- Lets a fitter set the tension of a toothed belt by pushing a sliding motor plate, then backs the plate against the belt's pull.
- Datum: midpoint between two M5 threads, 24 mm apart, in the flat plate it stands on.
- The motor plate lies on the same face and is 8 mm thick. Its edge runs parallel to the line of the threads, 9 mm away, and moves 2 mm either way.
- The belt passes overhead, 18.5 mm above the face.
- Push: about 340 N, twice the belt's peak pull of 170 N.
- Indoors, dry. Set with a hexagon key from the side away from the motor plate.
- 200 needed each year.

A fine push that stays put calls for a screw in a fixed abutment. The block is milled from 6061 bar, 12 x 36 x 10 mm, and an M5 jack screw runs through its 12 mm length. That is 2.4 diameters of thread, ample for 340 N in aluminium.

The thread sits 5 mm above the base, so the screw's tip meets the 8 mm edge of the motor plate within its thickness. With the plate at its nearest, 7 mm from the datum, the block's face still clears it by 1 mm.

Two 5.5 mm holes take the M5 fixing screws, one on each side of the jack screw. Their heads end 15 mm above the face, 3.5 mm below the belt.

The part in CadQuery (millimetres):

```python
"""Tension block. Its jack screw pushes the motor plate toward -x to tension the belt, and backs it against the belt's pull."""

import cadquery as cq

SIDES = (-1, 1)
CLEAR = {3: 3.4, 4: 4.5, 5: 5.5, 6: 6.6, 10: 11}
JACK_BLOCK = (12, 36, 10)
JACK_BLOCK_SCREW_Y = 12
JACK_Z = 5

length, width, height = JACK_BLOCK
jack = (
    cq.Workplane("XY")
    .box(length, width, height, centered=(True, True, False))
    .cut(
        cq.Workplane("XY")
        .pushPoints([(0, s * JACK_BLOCK_SCREW_Y) for s in SIDES])
        .circle(CLEAR[5] / 2)
        .extrude(height)
    )
    .cut(
        cq.Workplane("YZ")
        .center(0, JACK_Z)
        .circle(5 / 2)
        .extrude(length / 2, both=True)
    )
)

result = jack
```
